A pipette's tip ejector is a bar in a head that can be turned to any angle, while the button that pushes it stays in line with the handle. This part sits on the end of the bar's stem and takes the push, up to 40 N, wherever the stem points. Heights run from the stem's 9 mm shoulder. Above it two springy prongs, 7.6 mm across, end in barbs 8.7 mm across at 2.05 mm. The button's foot is 5 mm wide and presses down from 5.9 mm off the axis outward. A spring 11.4 mm across pushes up at shoulder level with 3 to 5 N. All this moves 9 mm in a bore of at least 18 mm, and at the bottom a fixed ring stands 2.5 mm below the shoulder. The part is steamed at 121 °C with the head; 20,000 a year.

A full ring gives the foot the same face at every angle. The plate is 2 mm thick, which fits under the barbs with 0.05 mm of play. Its 7.8 mm bore slips over the prongs; they bend inward and snap out above it, so no fastener is needed and the plate itself need not stretch.

The outside is 17.6 mm, so the foot bears across nearly 3 mm of the face. That push is off centre and tries to tilt the ring. A skirt 2 mm deep below the plate doubles the rim's height to 4 mm, stiffens the edge and runs close to the bore. It also surrounds the spring's end, and stops 0.5 mm above the fixed ring at full travel.

PPSU keeps its size and toughness through the steam. The shape moulds in a plain two-part tool, parted at the foot of the skirt.

CAD program (build123d, mm):

```python
"""Ejector collar. z runs up from the skirt's foot; the stem's shoulder is at z = 2."""

from build123d import *

PRONG_R = 3.8
COLLAR_T = 2


def outline(points, plane=Plane.XY):
    clockwise = sum((b[0] - a[0]) * (b[1] + a[1]) for a, b in zip(points, [*points[1:], points[0]])) > 0
    with BuildSketch(plane) as sketch:
        Polygon(*(points[::-1] if clockwise else points), align=None)
    return sketch.sketch


def turned(points, mode=Mode.ADD):
    """Revolves (radius, z) about z."""
    return revolve(outline(points, Plane.XZ), Axis.Z, mode=mode)


with BuildPart() as collar:
    turned([(7, 0), (8.8, 0), (8.75, 2 * COLLAR_T), (PRONG_R + 0.1, 2 * COLLAR_T), (PRONG_R + 0.1, COLLAR_T), (6.9, COLLAR_T)])

result = collar.part
```
